This shaft takes 0.7 Nm from a gearhead's last three planets to a belt pulley. Measured from the mounting face, the pulley (6 mm bore, set screw) sits 6 to 14 mm in front, and the belt pulls sideways with 60 N at 10 mm. Two ball bearings with 6 mm bores reach from 1 mm in front to 4 mm behind and from 5 to 10 mm behind, with a 1 mm spacer between and a 0.2 mm shim ring in front. The 3 mm wide planets begin 13.5 mm behind the face, on 2.01 mm pins 6.3 mm from the axis, inside ring teeth of 18.4 mm inner diameter. A 2.01 mm centre pin projects backwards to guide the earlier stages. The shaft must not shift endways.

Shaft and planet carrier are one turned piece, so no joint has to pass the 0.7 Nm. Stainless 420 bar, bought tempered, yields at 600 MPa and needs no hardening afterwards.

The disc is 17.8 mm across and 3 mm thick. Each pin takes 700/(3 × 6.3) = 37 N in a reamed 2 mm press hole. The centre pin's blind hole has the same size.

An 8 mm shoulder, 0.4 mm long, stops the rear bearing's inner ring. The journal is 6.005 mm for a light press. In front of the bearings a 5 mm groove takes a clip, which stops movement the other way through the shim, picked to fill the 0.2 mm between clip and bearing.

That groove is the weakest round section: the belt's 60 N at 8.85 mm gives 43 MPa in bending, and the torque 29 MPa in shear.

The shaft ends 16 mm in front of the face. Its last 10 mm has a flat 0.5 mm deep for the set screw.

The model, in build123d:

```python
"""Output shaft. In one piece with the last carrier; the centre pin ends in the disc, short of the journal.

z = 0 is the disc's front face, 10.4 mm behind the mounting face, and z runs backwards.
"""

from build123d import *

BEARING_FIT = 0.01
PLAY = 0.05
RING_L = 23.3
NOSE_L = 6.3
OUTPUT_D, OUTPUT_PROUD, OUTPUT_EDGE = 6, 16, 0.5
FLAT_L = 10
FLAT_DEPTH = 0.5
PILOT_L = 1
MODULE = 0.3
TEETH = 21
STAGES = 3
PLANETS = 3
FACE = 2
CARRIER_T = 2
OUTPUT_FACE = 3
OUTPUT_DISC_T = 3
FLOAT = 0.1
CARRIER_D = 17.8
PIN_HOLE = 2
ADAPTER_T = 4.2
THRUST_T = 0.3
OUTPUT_SEAT_L = 5
SHOULDER_D = 8
SPACER_L = 1
SHIM_T = 0.2
CLIP_GROOVE = 5
CLIP_T = 0.7
JOURNAL_D = OUTPUT_D + BEARING_FIT / 2  # the middle of k6
ORBIT = MODULE * TEETH
RING_RECESS = ADAPTER_T + FLOAT + THRUST_T
FACES, DISCS = [FACE, FACE, OUTPUT_FACE], [CARRIER_T, CARRIER_T, OUTPUT_DISC_T]
CARRIER_X = [-RING_RECESS - sum(FACES[:n] + DISCS[:n]) - 2 * n * FLOAT for n in range(1, STAGES + 1)]
MOUNT_X = -RING_L - NOSE_L
RIB_Z = OUTPUT_SEAT_L - PILOT_L
SKIRT_Z = RIB_Z + SPACER_L + OUTPUT_SEAT_L
OUTPUT_TIP = MOUNT_X - OUTPUT_PROUD - CARRIER_X[-1]
SHOULDER_Z = MOUNT_X + SKIRT_Z - CARRIER_X[-1]
CLIP_X = MOUNT_X - PILOT_L - SHIM_T - CLIP_T
GROOVE_Z = CLIP_X - CARRIER_X[-1]
LOW = (Align.CENTER, Align.CENTER, Align.MIN)
CUT = Mode.SUBTRACT


def round_step(d, z0, z1, mode=Mode.ADD):
    """A turned diameter, or a bore, from z0 to z1."""
    with Locations((0, 0, z0)):
        Cylinder(d / 2, z1 - z0, align=LOW, mode=mode)


def rims(builder, *places):
    """The circular edges at each (diameter, z)."""
    return [e for e in builder.edges().filter_by(GeomType.CIRCLE) for d, z in places
            if abs(2 * e.radius - d) < 1e-3 and (e.arc_center - Vector(0, 0, z)).length < 1e-3]


with BuildPart() as p:
    round_step(CARRIER_D, 0, OUTPUT_DISC_T)
    round_step(SHOULDER_D, SHOULDER_Z, 0)
    round_step(OUTPUT_D, OUTPUT_TIP, GROOVE_Z)
    round_step(CLIP_GROOVE, GROOVE_Z, GROOVE_Z + CLIP_T + PLAY)
    round_step(JOURNAL_D, GROOVE_Z + CLIP_T + PLAY, SHOULDER_Z)
    chamfer(rims(p, (OUTPUT_D, OUTPUT_TIP)), OUTPUT_EDGE)
    with Locations((OUTPUT_D / 2, 0, OUTPUT_TIP)):
        Box(2 * FLAT_DEPTH, OUTPUT_D, FLAT_L, align=LOW, mode=CUT)
    with PolarLocations(ORBIT, PLANETS):
        Hole(PIN_HOLE / 2)
    with Locations((0, 0, OUTPUT_DISC_T)):
        Hole(PIN_HOLE / 2, OUTPUT_DISC_T + 0.5)

result = p.part
```
